This is the front left corner post of an indoor equipment cabinet, 200 a year. Take the cabinet's left side, the frame's front plane and the floor as datums. The post stands on a base rail at 150 mm and ends under the roof at 2298 mm. Two M10 bolts hold it down, 32 mm in from the side and 48 and 88 mm back. A front sill rises to 195 mm from 63 mm inwards. Side panels 1.5 mm thick lie flush with the side, on M6 screws 83 mm back at heights of 230, 903, 1576 and 2249 mm. Front covers screw on with M6, 128 mm in, at 230, 470, 2161 and 2249 mm. A roof beam behind the post takes M6 screws at 2235 and 2277 mm, also 128 mm in. Shelves for electrical boxes are welded to its back from 114 mm inwards. A front stile, 110 mm wide from the side, is welded to its face, and an M6 earth stud to its back, 80 mm in at 1205 mm. Boxes and roof load it with about 0.8 kN.

Panels on two faces call for an angle. I fold it from 3 mm S235, 2148 mm long, set 1.5 mm in from the side so that the panel lies flush. The side leg is 104 mm wide and covers the foot bolts. The front leg is 148 mm wide, so it passes the cover screws at 128 mm and gives the box shelves about 35 mm to weld to.

Strength does not set the thickness: 800 N over the smallest section, about 460 mm² at the foot, is under 2 MPa on average. The shelves load the front leg some 120 mm off the centre there; even if the post took that whole moment, about 0.1 kN·m, at its foot, the peak would be about 40 MPa, well under the 235 MPa yield. The sheet has to hold clinch nuts, in 8.7 mm holes, for panels and covers. The beam screws pass through 6.6 mm holes.

A 50 mm foot, 72 mm wide, folds inward from the side leg for the two M10 bolts. The front leg is cut away for its lowest 46 mm, from about 60 mm inwards, to clear the sill by 1 mm. The post is laser-cut, folded, welded to its neighbours and powder coated with its bonding points masked.

The part in FreeCAD (millimetres):

```python
"""Front left post.

X runs forwards, from the frame's front plane; Y runs up, from the base rail 150 mm above the floor;
Z points out of the cabinet's left side, from 1.5 mm inside it.
"""

import math

import FreeCAD as App
import Part
from FreeCAD import Vector

HEIGHT = 2300
SKIN = 1.5
SHEET = 2
POST_T = 3
BASE_H = 150
SILL = 195
EAVES = HEIGHT - SHEET
ROWS = [230 + 673 * n for n in range(4)]  # heights of the panel screws
SIDE_Y = 364
SIDE_SCREW = 281
SKIRT = 155
FOOT_IN, FOOT_Y = 32, (48, 88)  # bolts of the post's foot
CLEAR_M6 = 6.6
CLEAR_M10 = 11
CLINCH_D = 8.7
COLUMN_X = 361
FILLER_SCREW = 233
TOP_FILLER, BOTTOM_FILLER = (2110, HEIGHT), (SKIRT, 545)

X, Y, Z = Vector(1, 0, 0), Vector(0, 1, 0), Vector(0, 0, 1)


def middle(span):
    return (span[0] + span[1]) / 2


FILLER_ROWS = [ROWS[0], 2 * middle(BOTTOM_FILLER) - ROWS[0], 2 * middle(TOP_FILLER) - ROWS[-1], ROWS[-1]]
BEAM_ROWS = [ROWS[-1] + dz for dz in (-14, 28)]


def strip(origin, x_dir, along, t, leg, face, width):
    """Sheet folded once, with its outer corner at the origin; the inside radius is one thickness."""

    def at(x, z):
        return origin + x_dir * x + Z * z

    def bend(start, r, end):
        mid = -2 * t + r * math.sqrt(0.5)
        return Part.Arc(start, at(mid, mid), end).toShape()

    a, b, c, d = at(-leg, 0), at(-2 * t, 0), at(0, -2 * t), at(0, -face)
    e, f, g, h = at(-t, -face), at(-t, -2 * t), at(-2 * t, -t), at(-leg, -t)
    wire = Part.Wire([
        Part.makeLine(a, b),
        bend(b, 2 * t, c),
        Part.makeLine(c, d),
        Part.makeLine(d, e),
        Part.makeLine(e, f),
        bend(f, t, g),
        Part.makeLine(g, h),
        Part.makeLine(h, a),
    ])
    return Part.Face(wire).extrude(along * width)


def holes(d, axis, points):
    """Cylinders that cut a hole of diameter d at each point."""
    return [Part.makeCylinder(d / 2, 28, p - axis * 14, axis) for p in points]


# An angle: its leg along the cabinet's side has the foot, and `face` is the width of the other.
t, length, face = POST_T, EAVES - BASE_H, 148
foot, foot_width, foot_depth = -middle(FOOT_Y), 72, 50
post = strip(Vector(0, 0, 0), X, Y, t, foot_width / 2 - foot, face, length)

# Folds the foot: a relief parts it from the front corner, and its rear end is flush with the leg's edge
relief = Part.makeBox(
    foot_width + 4 * t, 4 * t, t, Vector(foot - foot_width / 2 - 2 * t, -2 * t, -t)
)
fold = strip(Vector(foot + foot_width / 2, 0, 0), -Y, -X, t, 3 * t, foot_depth, foot_width)
post = post.cut(relief).fuse(fold)

screw_z = SKIN - (COLUMN_X - FILLER_SCREW)
cutters = holes(CLEAR_M10, Y, [Vector(-y, 0, SKIN - FOOT_IN) for y in FOOT_Y])
# the clinch nuts
cutters += holes(CLINCH_D, X, [Vector(0, z - BASE_H, screw_z) for z in FILLER_ROWS])
cutters += holes(CLINCH_D, Z, [Vector(SIDE_SCREW - SIDE_Y, z - BASE_H, 0) for z in ROWS])
cutters += holes(CLEAR_M6, X, [Vector(0, z - BASE_H, screw_z) for z in BEAM_ROWS])

# clears the sill
sill_h = SILL - BASE_H + 1
cutters.append(Part.makeBox(20, 2 * sill_h, 100, Vector(-10, -sill_h, -160)))

result = post.cut(cutters).removeSplitter()
Part.show(result)
```
